Each leg of a desk robot is clamped at its root by one removable piece, 120 a year, which holds down both a metal channel and the wire inside it. Distances run inward from the body wall and down from the channel's rims: the channel is 4 mm wide with 0.6 mm walls and ends at 11 mm; the wire turns down into a hole at 8.7 mm, and its top slopes from 1.0 mm down at 6.8 mm to 1.6 mm down at 3.6 mm; the seat's face is 0.4 mm down, with pilot holes for 2.2 x 8 mm tapping screws (heads 1.8 mm high) at 7.7 mm, 4.6 mm to each side. A cover leaves about 4 mm above the rims, and the foot, 89 mm outside the wall, pushes up with 4.1 N at worst.

The foot levers the channel about its inner end, 3.3 mm behind the screws: 4.1 x 99.6 / 3.3 = 124 N, or 62 N a screw.

The plate bears on the channel's rims, not on the seat. The 0.4 mm gap beneath it lets the screws draw it tight. Under the cover, 1.8 mm heads leave room for a plate 2 mm thick.

Its weakest section is the neck of each screw lobe, 4.6 mm wide: 62 x 2.1 / 3.07 mm³ = 42 MPa. Printed PA12 breaks near 48 MPa, so this needs a load test.

A tongue 2.4 mm wide enters the channel with 0.2 mm a side. Its underside slopes at 12° to follow the wire, so it keeps the wire on the floor and its hook in the hole. The slope and the small number favour nylon powder printing, lying flat, so that the lobes bend along the layers.

CAD program (OpenSCAD, mm):

```openscad
// Leg anchor, in place on the strut (the channel): x = 0 at the body wall, outward positive; z upward, the rims at 1.7.
//
// Two screws draw it on the strut's rims; its tongue holds the wire on the strut's floor and the hook in its hole.

$fn = 96;
eps = 0.01;

CLEAR = 0.4;  // across, between the printed tongue and the metal channel
LEAD_IN = 0.4;
CLEAR_D = 2.6;
BOSS_D = 4.6;
STRUT_T = 0.6;
STRUT_L = 31;
STRUT_IN = 11;  // inside the case
STRUT_TOP = 1.7;
STRUT_ROOT = [4, 3.3];
RIVET_D = 1.5;
PIVOT_D = RIVET_D + 0.1;
WIRE_D = 1;
WIRE_SLOPE = 33;
WIRE_BEND_R = 1.5;
HOOK_X = -8.7;
HOOK_Z = -3.6;
HOOK_RISE = 12;
ANCHOR_X = [-STRUT_IN, -3.6];
ANCHOR_W = 5;
ANCHOR_T = 2;
ANCHOR_R = 1;
ANCHOR_SCREWS = [for (side = [1, -1]) [-7.7, side * 4.6]];
SHIN_SLOPE = 37;
TIE_AT = [-17.2, 1.5];
TIE_X = STRUT_L + TIE_AT[0] * cos(SHIN_SLOPE) + TIE_AT[1] * sin(SHIN_SLOPE);
TIE_Z = TIE_AT[1] * cos(SHIN_SLOPE) - TIE_AT[0] * sin(SHIN_SLOPE);
EYE_R = (PIVOT_D + WIRE_D) / 2;

// The tie wire's straights: the hook, the fall to the strut's floor, the slope to the eye.
eye_x = TIE_X - EYE_R * sin(WIRE_SLOPE);
eye_z = TIE_Z + EYE_R * cos(WIRE_SLOPE);
dip_z = STRUT_TOP - STRUT_ROOT[1] + STRUT_T + WIRE_D / 2 + WIRE_BEND_R;  // centre of the bend that lies on the floor
climb = (eye_z - dip_z + WIRE_BEND_R * cos(WIRE_SLOPE)) / sin(WIRE_SLOPE);
dip_x = eye_x - climb * cos(WIRE_SLOPE) - WIRE_BEND_R * sin(WIRE_SLOPE);
fall = (dip_x - HOOK_X - WIRE_BEND_R - 2 * WIRE_BEND_R * sin(HOOK_RISE)) / cos(HOOK_RISE);
hook = dip_z + fall * sin(HOOK_RISE) - 2 * WIRE_BEND_R * cos(HOOK_RISE) - HOOK_Z;

function wire_top(x) =
    HOOK_Z + hook + (WIRE_BEND_R + WIRE_D / 2) / cos(HOOK_RISE)
    - (x - HOOK_X - WIRE_BEND_R) * tan(HOOK_RISE);

TONGUE_X = [HOOK_X, ANCHOR_X[1]];
TONGUE_W = STRUT_ROOT[0] - 2 * STRUT_T - CLEAR;

module plate() {
    translate([0, 0, STRUT_TOP])
        linear_extrude(ANCHOR_T)
            difference() {
                union() {
                    translate([(ANCHOR_X[0] + ANCHOR_X[1]) / 2, 0])
                        offset(r = ANCHOR_R)
                            square([ANCHOR_X[1] - ANCHOR_X[0] - 2 * ANCHOR_R, ANCHOR_W - 2 * ANCHOR_R], center = true);
                    hull()
                        for (p = ANCHOR_SCREWS)
                            translate(p) circle(d = BOSS_D);
                }
                for (p = ANCHOR_SCREWS)
                    translate(p) circle(d = CLEAR_D);
            }
}

// a slab of the tongue, its underside lifted off the wire
module tongue_slab(width, lift) {
    rotate([90, 0, 0])
        linear_extrude(width, center = true)
            polygon([
                [TONGUE_X[0], wire_top(TONGUE_X[0]) + lift],
                [TONGUE_X[1], wire_top(TONGUE_X[1]) + lift],
                [TONGUE_X[1], STRUT_TOP + eps],
                [TONGUE_X[0], STRUT_TOP + eps]
            ]);
}

// the lead-in is square to the sloping underside
module tongue() {
    hull() {
        tongue_slab(TONGUE_W, LEAD_IN / cos(HOOK_RISE));
        tongue_slab(TONGUE_W - 2 * LEAD_IN, 0);
    }
}

union() {
    plate();
    tongue();
}
```
